The user of our sundial sets the dial's tilt against a scale, and this part is the scale. Datum: its own pivot pin, y north, z up.

It stands in a fork with a 2.5 slot along x and 1.5 holes for the pin. The fork's top is at z 1.5, with its west edge rounded by 1.5 so that the scale can fold, and its stop is a face at x -0.7, between z -4.5 and -3.3, that faces east. The dial hinges about y 26, z -7, and its top face lies 4.5 above that axis. Flat means latitude 60; each degree of tilt takes off one. Cover 0 to 55 at least.

The dial's notch lets you cross it between y -13 and 4, measured along the dial when flat. The scale folds 91° to the west for packing. A finger may push its tip east with 10 N. 1,500 a year, no press tools.

The arc is 6 wide with an outer radius of 29.5, curving over toward the dial's hinge so that it stays in the notch. It sweeps 75°, enough for marks down to -10.

Its centre is not on the hinge, so each tick is worked out where the dial's face crosses. They run every 2° from 50 down. Ticks for 52, 58 and 60 fall on the tongue; 54 and 56 would cut the thin wall at the pin, so they are left out.

The tongue is 2.45 wide for the 2.5 slot. Below it a round tail, 1.9 across, meets the stop. At the pin hole two 0.5 walls remain: 10 N at 30 mm gives 300 x 1.25 / 2.5 = 150 MPa there, which half-hard C260 bears.

The 2.5 mm plate is engraved and cut by laser. Tongue, tail and shoulders are then milled, and the pin hole drilled.

CAD program (FreeCAD, mm):

```python
"""Latitude arc. The origin is level with the shoulders, 1.65 above the pivot pin's axis."""

import FreeCAD as App
import Part
from FreeCAD import Vector
from math import asin, cos, degrees, radians, sin

SCREW = 2
NUTS = {2: (4, 1.6), 3: (5.5, 2.4)}  # ISO 4032: across flats, height
LINE_W, LINE_DEPTH = 0.3, 0.3  # engraved lines
PLAY = 0.05
LEG_L = 23
BUSH_LIP = 0.5
DECK = LEG_L - BUSH_LIP  # top of the base
BOWL_H = 13.5
RING_T = 1.2
RING_Z = DECK + BOWL_H + NUTS[SCREW][1]  # underside of the dial when flat
DIAL_Z = RING_Z + RING_T
HINGE_Y = 32
HINGE_DROP = 3.3
HINGE_Z = RING_Z - HINGE_DROP
STYLE_ANGLE = 60
PLATE_T = 2.5
ARC_Y = 6
ARC_R = 29.5
ARC_W = 6
ARC_SWEEP = 75
ARC_TIP = (1.5, 3)
ARC_SCALE, LATITUDES = (0.8, 3, 5.5), range(50, -11, -2)  # from the outer edge; degrees north
TONGUE_SCALE, TONGUE_LATITUDES = (1.8, 2.8), (52, 58, 60)  # the dial lies flat at 60; the scale runs on down the tongue, clear of the wall over the pin
BRACKET_H = 20.3
FORK_W = 2.5
TONGUE_L, ARC_PIN_DROP, SHOULDER_GAP = 4.5, 1.5, 0.15
ARC_HOLE = 1.5
TAIL_D = 1.9
TAIL_X = 0.25
TAIL_L = 1.35
ARC_Z, ARC_PIN_Z = DECK + BRACKET_H + SHOULDER_GAP, DECK + BRACKET_H - ARC_PIN_DROP
ARC_CENTRE, TONGUE_W = ARC_R - ARC_W / 2, FORK_W - PLAY


def polar(x, r, angle):
    return Vector(x, ARC_CENTRE + r * cos(radians(angle)), r * sin(radians(angle)))


def sector(x, outer, inner, start, end, thickness):
    """A piece of a ring about the arc's centre, drawn on the plane at x."""
    middle = (start + end) / 2
    a, b = polar(x, outer, start), polar(x, outer, end)
    c, d = polar(x, inner, end), polar(x, inner, start)
    outline = [
        Part.Arc(a, polar(x, outer, middle), b),
        Part.LineSegment(b, c),
        Part.Arc(c, polar(x, inner, middle), d),
        Part.LineSegment(d, a),
    ]
    wire = Part.Wire([curve.toShape() for curve in outline])
    return Part.Face(wire).extrude(Vector(thickness, 0, 0))


def arc_angle(latitude, r):
    """How far up the arc the dial's face crosses the radius r at this latitude."""
    tilt = radians(STYLE_ANGLE - latitude)
    centre = (ARC_Y + ARC_CENTRE - HINGE_Y) * sin(tilt) + (ARC_Z - HINGE_Z) * cos(tilt)
    return degrees(tilt + asin((DIAL_Z - HINGE_Z - centre) / r))


def arc_scale():
    """The metal that engraving takes out of the plate's face."""
    floor = PLATE_T / 2 - LINE_DEPTH
    outer, inner, tens = (ARC_R - s for s in ARC_SCALE)
    marks = [(lat, outer, inner if lat % 10 else tens) for lat in LATITUDES]
    marks += [(lat, *(ARC_R - s for s in TONGUE_SCALE)) for lat in TONGUE_LATITUDES]

    start, end = 180 - ARC_SWEEP + 2, 180 - arc_angle(LATITUDES[0], outer)
    lines = []
    for r in (outer, inner):
        lines.append(sector(floor, r + LINE_W / 2, r - LINE_W / 2, start, end, LINE_DEPTH))
    for lat, r1, r2 in marks:
        tick = Part.makeBox(LINE_DEPTH, r1 - r2, LINE_W, Vector(floor, ARC_CENTRE + r2, -LINE_W / 2))
        lines.append(tick.rotated(Vector(0, ARC_CENTRE, 0), Vector(1, 0, 0), 180 - arc_angle(lat, r1)))
    return lines[0].multiFuse(lines[1:])


quadrant = sector(-PLATE_T / 2, ARC_R, ARC_R - ARC_W, 180 - ARC_SWEEP, 180, PLATE_T)
for radius, r in zip((ARC_R, ARC_R - ARC_W), ARC_TIP):
    corner = polar(0, radius, 180 - ARC_SWEEP)
    edge = min(quadrant.Edges, key=lambda e: e.CenterOfMass.distanceToPoint(corner))
    quadrant = quadrant.makeFillet(r, [edge])

tongue = Part.makeBox(PLATE_T, TONGUE_W, TONGUE_L, Vector(-PLATE_T / 2, -TONGUE_W / 2, -TONGUE_L))
tail = Part.makeCylinder(TAIL_D / 2, TAIL_L, Vector(TAIL_X, 0, -TONGUE_L - TAIL_L))
pin_hole = Part.makeCylinder(
    ARC_HOLE / 2, 2 * TONGUE_W, Vector(0, -TONGUE_W, ARC_PIN_Z - ARC_Z), Vector(0, 1, 0)
)

body = quadrant.multiFuse([tongue, tail]).removeSplitter()
result = body.cut(pin_hole).cut(arc_scale()).removeSplitter()
Part.show(result)
```
